Five of these press on the client's back from one massage head, so a machine-year of 200 heads needs 1,000. Each is bonded into a plastic body, in a blind hole 8.2 mm wide and 9 mm deep; the holes lie evenly on a 64 mm circle, which puts neighbours 37.6 mm apart. One alone may have to take the full 150 N with 75 N of drag, on oiled skin, and it is disinfected after every client.

Bare skin, oil and disinfectant ask for a smooth surface that needs no coating, so the piece is turned from 316L stainless and polished. 303 would be quicker to turn, but the sulphur that makes it cut freely also lets chlorine disinfectants pit it, and it gives off more nickel to the skin than 304 or 316L. Of those two, 316L resists the pitting better, for its molybdenum.

The head is 34 mm across, which uses the spacing and still leaves 3.6 mm to the next one for a cloth. It is 17 mm high, and a 13 mm radius leads from its side to a small flat on top, so no edge digs in as it slides.

The pin is 8 mm thick and 8 mm long. It leaves 0.1 mm all round for adhesive and 1 mm below for the surplus, so the head seats on the body. The push then goes through this broad seat, and the bond has only to hold the knob in place.

On the outer side the seat depends on the round at the body's edge. The knob reaches 32 + 17 = 49 mm from the massage head's middle, but with a 9 mm round the body's flat top ends at 45 mm. The knob's square lower rim would then stand up to 0.9 mm clear of the body: an edge that can catch skin, over a gap that a cloth can't clean. The body's designer is therefore asked to cut the round to 4 mm, which takes the flat out to 50 mm, 1 mm past the rim.

The part in build123d (millimetres):

```python
"""Head knob, turned from 316L stainless and polished."""

from build123d import *

HERE = Location()
KNOB_D = 34


def outline(points, radius=0):
    """A flat face through the corners (x, y) or (x, y, radius)."""
    with BuildSketch(mode=Mode.PRIVATE) as sketch:
        corners = [p[:2] for p in points]
        clockwise = sum(a[0] * b[1] - a[1] * b[0] for a, b in zip(corners, corners[1:] + corners[:1])) < 0
        Polygon(*(corners[::-1] if clockwise else corners), align=None)
        for p in points:
            if r := p[2] if len(p) > 2 else radius:
                fillet(sketch.vertices().sort_by_distance((*p[:2], 0))[0], r)
    return sketch.sketch.face()


def turn(profile, at=HERE, mode=Mode.ADD):
    """Revolves a profile of (diameter, z) or (diameter, z, radius) about z of the frame at."""
    face = outline([(p[0] / 2, *p[1:]) for p in profile])
    revolve(face.moved(at * Rot(X=90)), Axis(at.position, Plane(at).z_dir), mode=mode)


with BuildPart() as knob:
    turn([(0, -8), (7, -8), (8, -7.5), (8, 0), (KNOB_D, 0), (KNOB_D, 17, 13), (0, 17)])

result = knob.part
```
